The tilting handwheel of a welding positioner needs a revolving grip, so that the wheel doesn't rub in the user's fingers.

It turns on a shoulder screw that stands on a flat boss, about 16 mm across, on the wheel. From the boss's face the screw has a plain shank, 8 mm in diameter and 50.5 mm long. Its head follows, 11.5 mm in diameter and 4.5 mm high. The head keeps the grip on, and it must not stand out where the palm rests.

The hand pushes with about 85 N at full load, for up to 25 turns at a time. The grip has to spin freely without oiling. Hot spatter and grinding dust reach it, and users often wear gloves.

We need 300 a year.

A sleeve with a stepped bore does this job. I turn it from free-cutting steel bar and chrome it. Spatter would melt marks into a plastic grip.

The sleeve is 16 mm in diameter, which matches the boss, and 55 mm long. Its bore is 8.2 mm, so it spins on the 8 mm shank with 0.2 mm of play.

A recess in the outer end, 12 mm wide and 5 mm deep, takes the screw's head. That leaves 50 mm of sleeve under the head on a 50.5 mm shank. The tightened screw therefore seats on the boss and never pinches the grip, which keeps 0.5 mm of end play. The head lies flush with the end, or up to 0.5 mm below it. The wall round the recess is still 2 mm.

The outer edge has a 0.8 mm chamfer for the palm. Everything is cut from one end before the sleeve is parted off.

The model, in build123d:

```python
"""Grip."""

from build123d import *

UP, DOWN = (Align.CENTER, Align.CENTER, Align.MIN), (Align.CENTER, Align.CENTER, Align.MAX)
CUT = Mode.SUBTRACT
GRIP_D = 16
GRIP_L = 55
GRIP_PIN = 8
GRIP_SINK = 5


def holes(places, d, depth=None, face=Plane.XY):
    """Holes into a face of the piece in hand: blind, or right through."""
    with Locations(*[face.location * Pos(*place) for place in places]):
        if depth:
            Cylinder(d / 2, depth, align=DOWN, mode=CUT)
        else:
            Hole(d / 2)


with BuildPart() as grip:
    Cylinder(GRIP_D / 2, GRIP_L, align=UP)
    chamfer(grip.edges().group_by(Axis.Z)[-1], 0.8)
    Hole(GRIP_PIN / 2 + 0.1)
    holes([(0, 0)], 12, GRIP_SINK, Plane.XY.offset(GRIP_L))

result = grip.part
```
